- Holds the outer bearing of a track sprocket's shaft, and comes off when the track is changed.
- Datum: the shaft's axis, and the outer face of a steel block on the frame.
- Block: face 20 wide and 60 high, centred 57 behind the axis. It has M8 threads at ±22 in height, and two hardened 6 mm dowels at ±9 that stand out 8.
- Bearing: 25 x 47 x 12, sealed, its inner side 1 mm outward of the block's face. The shaft is held endways elsewhere, so this bearing must be free to float.
- Loads on the bearing: about 1,850 N toward the block at peak drive, and 1,300 N upward when the machine drops on to a step.
- Room: 22 outward of the block's face; 50 below the axis, to stay off the steps.
- Rain and knocks. The same part should serve left and right; 1,200 a year.

The bearing needs 13 mm of depth from the block's face, so I take 15 mm aluminium plate. The outline is laser-cut: a radius of 41 round the axis, running back 89 to cover the block. It is symmetrical about the shaft's height, so it fits either side.

The seat is 47.02 in diameter, a sliding fit, and 13.5 deep. That leaves 0.5 beyond the bearing for it to float. A 42 mm opening leaves a lip over the outer ring.

Seat and dowel holes are cut in one set-up, because the dowels fix the bearing's position. If they alone resist the upward knock, each sees 1,300 x 57 / 18 = 4.1 kN fore or aft and 1,300 / 2 = 0.65 kN upward, together 4.2 kN, or 147 MPa in shear. The aluminium round them sees 87 MPa.

Two M8 cap screws clamp the plate. Their heads sink into 8.5 deep counterbores, so they catch nothing.

The part in CadQuery (millimetres):

```python
"""End plate."""

import cadquery as cq

DRIVE_Y = 714
BEAM_Y = (14, 647)
END_BLOCK, END_PLATE_T, END_PLATE_R, END_PLATE_L, END_SCREW_Z, END_COUNTERBORE = (20, 60), 15, 41, 89, 22, (15, 8.5)
DOWEL, DOWEL_IN, DOWEL_Z = (6, 20), 12, 9  # two of them hold the end plate's bearing in line with the inner one
BEARING = (25, 32, 47, 12)  # 6005, sealed, clearance C3: bore, inner ring, outside, width
SLIP_FIT = 0.02  # clearance on the bearing's outer ring (H7) and on the dowels
SIDE_PLAY = 0.5
BEARING_LIP = 2
LIP_D = 42
CLEARANCE = {3: 3.4, 4: 4.5, 5: 5.5, 6: 6.6, 8: 9, 10: 11}
SIDES = (1, -1)


def dowel_hole(d, depth):
    """Cutter for a blind reamed hole, up from z = 0 and ending in the drill's point."""
    r = d / 2
    return (
        cq.Workplane("XZ")
        .polyline([(0, 0), (r, 0), (r, depth), (0, depth + 0.6 * r)])
        .close()
        .revolve(360, (0, 0), (0, 1))
    )


DRIVE_SEAT = BEARING[2] + SLIP_FIT  # the drive's outer rings stand still under their load, and slide in by hand
END_SCREWS, END_DOWELS = ([(BEAM_Y[1] + END_BLOCK[0] / 2 - DRIVE_Y, s * z) for s in SIDES] for z in (END_SCREW_Z, DOWEL_Z))
END_SEAT = END_PLATE_T - BEARING_LIP + SIDE_PLAY  # deeper than the outer bearing sits, so that this one floats
END_DOWEL_DEPTH = DOWEL[1] - DOWEL_IN + 1.5

plate = (
    cq.Workplane("XY")
    .moveTo(0, -END_PLATE_R)
    .threePointArc((END_PLATE_R, 0), (0, END_PLATE_R))
    .lineTo(-END_PLATE_L, END_PLATE_R)
    .lineTo(-END_PLATE_L, -END_PLATE_R)
    .close()
    .extrude(END_PLATE_T)
    .edges("|Z and <X")
    .fillet(6)
)
plate = plate.faces(">Z").workplane(origin=(0, 0, 0)).hole(LIP_D)
plate = plate.cut(cq.Workplane("XY").circle(DRIVE_SEAT / 2).extrude(END_SEAT))
plate = (
    plate.faces(">Z")
    .workplane(origin=(0, 0, 0))
    .pushPoints(END_SCREWS)
    .cboreHole(CLEARANCE[8], *END_COUNTERBORE)
)
for x, y in END_DOWELS:
    plate = plate.cut(dowel_hole(DOWEL[0] + SLIP_FIT, END_DOWEL_DEPTH).translate((x, y, 0)))

result = plate
```
